- Trim strip that closes the step between a drawer front and the cupboard door to its right.
- Datum: front face of the table's leg, at the leg's edge toward the drawer. The leg is 36 mm wide and its top is 728 mm above the floor.
- Drawer front: its end stands 2 mm to the drawer's side of the datum, from 44 to 62 mm ahead of the leg, and spans 545 to 729 mm above the floor. It slides straight forward.
- Door: its near edge is 48 mm to the right, and its face is 20 mm ahead of the leg. It swings away to the right.
- Neither may rub on the strip in any season.
- Drawer slide: its fixed member is screwed flat to the leg's side that faces the drawer, and runs on 32 mm ahead of the leg, from 637.5 to 682.5 mm above the floor. The strip may not stand out past the leg's side there.
- No load but knocks.
- One a year.

A square strip would leave a hard step beside the door, so I slope its face. It is 48 mm deep next to the drawer and 22 mm deep next to the door, over a width of 45 mm, which makes a bevel of 30 degrees. One saw cut along a spruce strip gives it, with the grain upright.

The 45 mm width leaves 3 mm to the door, and the drawer keeps its 2 mm. The strip's deep side is flush with the leg's side, so the slide lies flat along both; wood that stands proud is planed off before the slide goes on. The length of 183 mm runs from the drawer front's lower end to the top of the leg.

Two 8 mm dowels go into the back, 18 mm from the deep edge, so they meet the middle of the leg. Their 19 mm holes still leave about 16 mm of wood under the slope.

The part in build123d (millimetres):

```python
"""Right filler."""

from build123d import *

LEFT, RIGHT = -1, 1
SIDES = {LEFT: "left", RIGHT: "right"}
BOX_FRONT = 430
BOX_IN = 276
CASE_Z = 728
LEG_T = 36
LEG_IN = BOX_IN - LEG_T
FILLER_OUT, FILLER_D, FILLER_Z = 285, (22, 48), 545
DOWEL = 8
DOWEL_IN_EDGE = 18
X = Vector(1, 0, 0)
Z = Vector(0, 0, 1)


def facing(way, x, y, z):
    """A fastener's place: its head looks this way."""
    return Location(Plane((x, y, z), z_dir=way))


FILLER_HOME = {s: Pos(BOX_FRONT, s * LEG_IN, FILLER_Z) for s in SIDES}
FILLER_DOWELS = {s: [facing(X, BOX_FRONT, s * (BOX_IN - LEG_T / 2), z) for z in (610, 700)] for s in SIDES}


def within(home, places):
    """Fasteners' places as the piece that stands at home sees them."""
    return [home.inverse() * p for p in places]


def holes(home, places, d, depth):
    with Locations(*within(home, places)):
        Hole(d / 2, depth)


def dowel_holes(home, places, depth):
    holes(home, places, DOWEL, depth + 1)


def outline(*corners):
    """A polygon; a third number is the radius of that corner."""
    with BuildSketch() as shape:
        with BuildLine():
            Polyline(*[c[:2] for c in corners], close=True)
        make_face()
        for c in corners:
            if len(c) == 3:
                fillet(shape.vertices().sort_by_distance((c[0], c[1], 0))[0], c[2])
    return shape.sketch


def filler_section(s):
    return [(0, 0), (FILLER_D[1], 0), (FILLER_D[0], s * (FILLER_OUT - LEG_IN)), (0, s * (FILLER_OUT - LEG_IN))]


def make_left_filler():
    with BuildPart() as filler:
        extrude(outline(*filler_section(LEFT)), CASE_Z - FILLER_Z, dir=Z)
        dowel_holes(FILLER_HOME[LEFT], FILLER_DOWELS[LEFT], DOWEL_IN_EDGE)
    return filler.part


with BuildPart() as filler:
    add(mirror(make_left_filler(), Plane.XZ, mode=Mode.PRIVATE))

result = filler.part
```
